A game's control console needs its right-hand end wall, 300 a year. It closes the end and carries the sloping top.

x runs forward from the cabinet's face, z up from the console's underside, and y inward from its right end. A bent 1.5 mm steel shell forms underside and front: along z 0 to x 91.5, then up to x 109.9, z 95, just under the top plate. That plate, also 1.5 mm, has the upper edge of its nose at x 111.5, z 97 and rises from there towards the cabinet at 15°. Two M4 bolts come down through it, 20 and 95 mm back from the nose, at y 11. From inside the cabinet, two 3.5 mm tapping screws arrive at y 11, z 22 and 97. The controls leave 35 mm free from the end.

A player may lean with 300 N on the front corner. No fastener may show on the end.

I make it from 1.52 mm DC01 sheet, laser-cut, with two flanges folded inward so that every fastener stays inside. The wall stands within the bent shell, follows its lean, and is welded to it and ground flush.

The rear flange is 18 mm wide and lies on the cabinet, with 2.7 mm pilot holes for the tapping screws. The top flange, equally wide, follows the 15° slope just under the plate and has 4.5 mm holes for the bolts. Both stay well clear of the controls. The flanges stop short of each other, so the two folds don't collide in the corner.

Leaning tips the console about its lower edge. 300 N × 111.5 mm, shared by screws 22 and 97 mm up, pulls about 330 N on the upper one. The flange carries that 11 mm from the wall, so this is the spot to load-test.

The part in build123d (millimetres):

```python
"""Right cheek, drawn where it stands in the machine: the cabinet's face is x = 258.5, the console's underside z = 758, and its right end y = 105, with inward toward -y."""

from math import hypot, radians, tan
from build123d import *

GA16 = 1.52
BEND_R = 1.5
FOLD = BEND_R + GA16  # what a bend takes of a face
CLEAR_M4 = 4.5
PILOT = 2.7
SEAM = 0.1
HALF_X = 260
POST_X = HALF_X - 1.5
CONSOLE_Y = 105
CONSOLE_NOSE = (370, 855)
CONSOLE_CHIN = (350, 758)
CONSOLE_SLOPE = 15
CONSOLE_TOP = Pos(CONSOLE_NOSE[0], 0, CONSOLE_NOSE[1]) * Rot(0, CONSOLE_SLOPE, 0)
CONSOLE_SCREW_Y = 94
CONSOLE_SCREW_ZS = (780, 855)
TOP_SCREW_XS = (-95, -20)


def outline(*corners):
    """A sketch through corners (x, y); a third number rounds that corner."""
    with BuildSketch() as sketch:
        Polygon(*[c[:2] for c in corners], align=None)
        for c in corners:
            if len(c) > 2 and c[2]:
                fillet(sketch.vertices().sort_by_distance((c[0], c[1], 0))[0], c[2])
    return sketch.sketch


def folded(t, *line, r=BEND_R):
    """The section of a folded sheet: the line runs along one face, and the metal lies to its left."""
    ways = [Vector(b[0] - a[0], b[1] - a[1]).normalized() for a, b in zip(line, line[1:])]
    near, far = [], []
    for p, a, b in zip(line, [ways[0], *ways], [*ways, ways[-1]]):
        turn, reach = a.cross(b).Z, t / (1 + a.dot(b))
        near.append((*p, 0 if abs(turn) < 1e-9 else r + t * (turn > 0)))
        far.append((p[0] - (a.Y + b.Y) * reach, p[1] + (a.X + b.X) * reach, 0 if abs(turn) < 1e-9 else r + t * (turn < 0)))
    return outline(*near, *far[::-1])


def prism(axis, sketch, start, end, mode=Mode.ADD, frame=Location()):
    """Extrudes a sketch along x (drawn in y, z), y (drawn in x, z) or z (drawn in x, y)."""
    plane = {"x": Plane.YZ.offset(start), "y": Plane.XZ.offset(-start), "z": Plane.XY.offset(start)}[axis]
    way = Plane(frame * plane.location).z_dir * (-1 if axis == "y" else 1)
    extrude(frame * plane.location * sketch, amount=abs(end - start), dir=way * (1 if end > start else -1), mode=mode)


def pocket(axis, sketch, start, end, frame=Location()):
    prism(axis, sketch, start, end, Mode.SUBTRACT, frame)


def circles(d, spots):
    with BuildSketch() as sketch:
        with Locations(*spots):
            Circle(d / 2)
    return sketch.sketch


def holes(axis, d, spots, start, end, frame=Location()):
    pocket(axis, circles(d, spots), start, end, frame)


def spot(frame, x=0, y=0, z=0):
    return tuple((frame * Pos(x, y, z)).position)


def under_top(x, depth):
    """A point in x, z that lies x along the console's top and depth under it."""
    return spot(CONSOLE_TOP, x, 0, -depth)[::2]


CONSOLE_LIP = under_top(-1, GA16 + 0.8)


def console_cheek():
    """The left cheek: it stands inside the front, with flanges for the top and for the cabinet."""
    y, back, floor, top = -CONSOLE_Y, POST_X + FOLD, CONSOLE_CHIN[1] + GA16 + SEAM, GA16 + FOLD
    lean = (CONSOLE_LIP[0] - CONSOLE_CHIN[0]) / (CONSOLE_LIP[1] - CONSOLE_CHIN[1])
    front = lambda z: CONSOLE_CHIN[0] + (z - CONSOLE_CHIN[1]) * lean - (GA16 + SEAM) * hypot(1, lean)
    x0, z0 = under_top(0, top)
    crest = lambda x: z0 + (x0 - x) * tan(radians(CONSOLE_SLOPE))
    nose = front(z0)
    prism("y", outline((back, floor), (front(floor), floor, 2), (nose, crest(nose)), (back, crest(back))), y, y + GA16)
    prism("z", folded(GA16, (POST_X, y + 18), (POST_X, y), (POST_X + 20, y)), floor + 3, CONSOLE_SCREW_ZS[1] + 10)
    prism("x", folded(GA16, (y + 18, -GA16), (y, -GA16), (y, -20)), TOP_SCREW_XS[0] - 8, TOP_SCREW_XS[1] + 8, frame=CONSOLE_TOP)
    holes("x", PILOT, [(-CONSOLE_SCREW_Y, z) for z in CONSOLE_SCREW_ZS], POST_X, POST_X + GA16)
    holes("z", CLEAR_M4, [(x, -CONSOLE_SCREW_Y) for x in TOP_SCREW_XS], -2 * GA16, -GA16, CONSOLE_TOP)


with BuildPart() as part:
    console_cheek()
    mirror(about=Plane.XZ, mode=Mode.REPLACE)

result = part.part
```
